Please design the rear cover of a workhead, which shuts the worm wheel's oil bath where the spindle comes out.

Datum is the spindle's axis and the housing's rear face. The housing is 430 mm outside with a 380 mm bore. Its rear face has eight tapped holes M8 on a circle of 406 mm, the first 22.5 degrees above the horizontal. The spindle is 100 mm in diameter there, turns at 30 rpm and gets a bought lip seal of 100 x 120 x 12 mm. A spindle nut ends 34 mm inside the face, and a rotating cylinder begins 24 mm behind it.

Oil stands 10 mm above the axis, so the seal is half under oil. The operator must see the level from behind, through a G1/2 sight glass.

Two small brackets also need a hold: a stay with M8 screws 142 and 166 mm straight below the axis, and a cable bracket with M8 screws 165 mm above it, 28 mm to each side. Their loads are light. 30 a year.

The cover is a disc of 430 mm with a 20 mm flange and a spigot that enters the housing by 14 mm. It stays 4 mm clear of the rotating cylinder and 20 mm clear of the nut.

Because oil stands above the axis, both joints must seal under oil. An O-ring in the spigot seals the bore. The lip seal is pressed into a pocket from outside, where it can be changed with the cover in place. The pocket is turned to 120 H8, because the seal is itself made oversize to grip in such a bore. A pocket with a bearing ring's interference, 119.96 mm, would be 0.04 mm under the smallest size allowed.

The spigot is 0.2 mm smaller than the bore, so it goes in easily. The seal's pocket is then clocked true to the spindle before the eight M8 screws are tightened.

The sight glass sits at oil level, 140 mm to the side. The brackets' M8 holes are blind, so they don't leak.

A round part of this size, 30 a year, is turned from continuous-cast bar without a pattern.

The part in CadQuery (millimetres):

```python
"""Workhead cover. z runs backward along the spindle's axis from the spindle's nose, so the housing's rear face lies at z = 656; y is up."""

import cadquery as cq


PLATE = 6.35
SPIGOT_PLAY = 0.2  # large caps, covers and rims, which are clocked true before their screws are tightened
PITCH = {4: 0.7, 5: 0.8, 6: 1, 8: 1.25, 10: 1.5, 12: 1.75, 16: 2, 20: 2.5, 24: 3}
CLEAR = {4: 4.5, 5: 5.5, 6: 6.6, 8: 9, 10: 11, 12: 13.5, 16: 17.5, 20: 22, 24: 26}
G12 = (20.96, 1.814, 18)  # diameter, pitch, depth
GROOVE = {2: (2.7, 1.6), 3: (4, 2.4), 4: (5.4, 3.2), 5: (6.7, 4)}  # O-ring cord: width, depth
TAIL_SEAL = (100, 120, 12)  # bore, outside, width
WHEEL_CASE_D = 430
WHEEL_CASE_Z = (458, 656)
WHEEL_ROOM = 380
HEAD_COVER_Z, HEAD_COVER_SPIGOT = (WHEEL_CASE_Z[1], 676), 14
HEAD_COVER_SEAL = (375, 3)  # bore, cord
HEAD_COVER_SEAL_AT = WHEEL_CASE_Z[1] - 7
HEAD_GLASS = (140, 10)  # the bath covers the worm's mesh
STAY_REACH = 110
STAY_SCREWS = (8, 16, PLATE, [(0, -STAY_REACH - 32), (0, -STAY_REACH - 56)])  # diameter, length, grip, places
CARRIER = 4.76
CARRIER_SCREWS = (8, 16, CARRIER, [(-28, 165), (28, 165)])


def core_of(d, pitch):
    """The stock drill for a thread's core hole."""
    return round(d - pitch, 1) if d - pitch <= 13 else round(2 * (d - pitch)) / 2


seat, face = HEAD_COVER_Z
end = seat - HEAD_COVER_SPIGOT
spigot = (WHEEL_ROOM - SPIGOT_PLAY) / 2
rim = WHEEL_CASE_D / 2
seal_bore, seal_outside, seal_width = TAIL_SEAL
bore = seal_bore / 2 + 2
seal = seal_outside / 2  # the pocket is bored H8; the seal is made oversize to grip in it
width, depth = GROOVE[HEAD_COVER_SEAL[1]]
groove = WHEEL_ROOM / 2 - depth

lid = (
    cq.Workplane("XZ")
    .polyline([
        (bore + 1, end),
        (spigot - 1.5, end),
        (spigot, end + 1.5),
        (spigot, HEAD_COVER_SEAL_AT - width / 2),
        (groove, HEAD_COVER_SEAL_AT - width / 2),
        (groove, HEAD_COVER_SEAL_AT + width / 2),
        (spigot, HEAD_COVER_SEAL_AT + width / 2),
        (spigot, seat),
        (rim, seat),
        (rim, face - 1.5),
        (rim - 1.5, face),
        (seal + 1, face),
        (seal, face - 1),
        (seal, face - seal_width),
        (bore, face - seal_width),
        (bore, end + 1),
    ])
    .close()
    .revolve(360, (0, 0), (0, 1))
)

top = cq.Workplane("XY", origin=(0, 0, face))
port_d, port_pitch, port_depth = G12
lid = lid.copyWorkplane(top).pushPoints([HEAD_GLASS]).cboreHole(core_of(port_d, port_pitch), port_d, port_depth)
lid = lid.copyWorkplane(top).polarArray(406 / 2, 22.5, 360, 8).hole(CLEAR[8])

# Tapped holes two pitches past the tips, their core holes three pitches further.
for d, length, grip, places in (STAY_SCREWS, CARRIER_SCREWS):
    deep = length + 2 * PITCH[d] - grip
    lid = (
        lid.copyWorkplane(top)
        .pushPoints(places)
        .cboreHole(core_of(d, PITCH[d]), d, deep, deep + 3 * PITCH[d])
    )

result = lid
```
